The force on a record stylus is trimmed by sliding a small weight along the arm. Distances are from the arm's pivot; the stylus is at 240 mm.

- The weight hangs under the arm on an M3 screw from above, which stands 5.6 mm out of the arm's flat underside.
- The screw slides in a straight slot, 3.2 mm wide, from 47 to 121 mm. The normal setting is 66 mm.
- From there the stylus force must change by at least 0.5 g both up and down.
- The record's surface passes 16 mm below the arm's underside. Keep a few millimetres clear for warped records.
- A lift platform ends at 38 mm.
- It is clamped by the screw, and visible.
- 400 pieces a year.

The short side of the travel decides the mass. From 66 to 47 mm there are only 19 mm, so 0.5 g at the stylus needs 0.5 × 240 / 19 = 6.3 g. The weight is made about 10 g with its screw, which gives 0.8 g less and, over the 55 mm the other way, 2.3 g more.

Stainless steel 303 packs that into a cylinder 12 mm across and 11 mm high. It leaves 5 mm above the record and, at the inner end of the slot, 3 mm to the lift platform. The flat top bears on both sides of the slot.

It is turned from bar and polished, with 0.4 mm chamfers at both ends. The M3 thread is 7 mm deep, so the screw clamps before it bottoms, and the drill goes 1.5 mm deeper for the tap.

CAD program (FreeCAD, mm):

```python
"""Fine weight."""

import FreeCAD as App
import Part
from FreeCAD import Vector

PITCH = {2: 0.4, 3: 0.5, 4: 0.7, 8: 1.25}  # ISO metric coarse
FINE_D, FINE_H, FINE_TAP = 12, 11, 7


def drilled(body, z, d, depth):
    """A hole from the height z downward, with a 118 degree point."""
    hole = Part.makeCylinder(d / 2, depth, Vector(0, 0, z - depth))
    point = Part.makeCone(0, d / 2, 0.3 * d, Vector(0, 0, z - depth - 0.3 * d))
    return body.cut(hole.fuse(point))


def tapped(body, z, d, depth, beyond=3):
    """A blind thread, drilled so many pitches deeper."""
    body = drilled(body, z, d - PITCH[d], depth + beyond * PITCH[d])
    thread = Part.makeCylinder(d / 2, depth, Vector(0, 0, z - depth))
    return body.cut(thread)


weight = Part.makeCylinder(FINE_D / 2, FINE_H)
rims = [e for e in weight.Edges if isinstance(e.Curve, Part.Circle)]
weight = weight.makeChamfer(0.4, rims)
result = tapped(weight, FINE_H, 3, FINE_TAP)
Part.show(result)
```
